A centrifuge rotor is pulled down onto its drive cone by this nut, which laboratory staff remove whenever they wash the rotor. An M8 × 1.25 stud of stainless 303 stands 8 mm above the hub's flat face, in a hole 11.6 mm across. Measured from that face, the rotor's rim rises 19.5 mm at 66 mm radius. A cover over the rotor leaves 35 mm of height within 12 mm radius of the axis and 22 mm beyond that. The nut is run on by hand and then tightened to 2.5 N m with a 6 mm hexagon key. It spins at 15,000 rpm and gets splashed with sample and ethanol. Yearly need: 3,000.

The user needs a grip for fingers and a socket that a key can reach over the rotor's rim. A nut of stainless 303 would cut cleanly, but the stud is of the same steel, and the two can gall when a wash has taken off the grease and the nut is run on dry. So I turn the nut from bar of stainless S21800 (Nitronic 60), which resists galling against other stainless steels even when dry, and resists the splashes too, and broach the socket. It costs more than 303 and cuts more slowly. The stud's thread still gets a thin film of grease after every wash, to keep the clamping force up.

The lower part is 26 mm across and 12 mm high. It bridges the 11.6 mm hole and gives the fingers something to turn. A 16 mm boss carries the socket up to 27 mm, so it opens 7.5 mm above the 19.5 mm rim and the arm of the key passes well clear. Both steps fit under the cover.

The thread is 10 mm deep for a stud of 8 mm, so the nut seats on its face and not on the stud's end. Its face bears between 11.6 and 24 mm across, on a mean radius of 8.9 mm, which takes more of the torque than an ordinary M8 nut does. With a friction of 0.15, 2.5 N m clamps with roughly 2.5 / (0.0002 + 0.15 × (0.0042 + 0.0089)) = 1,150 N, where 0.0002 m stands for the thread's pitch and 0.0042 m for its flanks. If the grease is forgotten and the flanks rub at 0.3, roughly 2.5 / (0.0002 + 0.3 × 0.0042 + 0.15 × 0.0089) = 890 N is left. The socket is 7 mm deep, and solid metal stays between it and the threaded hole. The part is round about its axis except for the hexagon, which keeps it balanced.

The model, in CadQuery:

```python
"""Rotor nut."""

import math

import cadquery as cq

STUD_D = 8  # of stainless 303; the nut is of S21800, so that the two don't gall
NUT_D, NUT_H, NUT_THREAD, NUT_DRILL, NUT_KEY, NUT_SOCKET = 26, 12, 10, 13.5, 6, 7  # for a hexagon key ISO 2936
NUT_BOSS, NUT_TOP = 16, 27


def turned(points):
    """A half section (r, z) revolved about z."""
    return cq.Workplane("XZ").polyline(points).close().revolve(360, (0, 0, 0), (0, 1, 0))


def turned_nut():
    r, boss, pilot = NUT_D / 2, NUT_BOSS / 2, NUT_TOP - NUT_SOCKET - 1  # the rim at r is knurled, but drawn smooth
    return turned([(STUD_D / 2, 0), (r - 1, 0), (r, 1), (r, NUT_H - 1), (r - 1, NUT_H), (boss, NUT_H), (boss, NUT_TOP - 1), (boss - 1, NUT_TOP), (NUT_KEY / 2, NUT_TOP),
                   (NUT_KEY / 2, pilot), (0, pilot - 1.8), (0, NUT_DRILL + 2), (3.4, NUT_DRILL), (3.4, NUT_THREAD), (STUD_D / 2, NUT_THREAD)])


socket = (
    cq.Workplane("XY", origin=(0, 0, NUT_TOP))
    .polygon(6, (NUT_KEY + 0.08) / math.cos(math.pi / 6))
    .extrude(-NUT_SOCKET)
)
nut = turned_nut().cut(socket)

result = nut
```
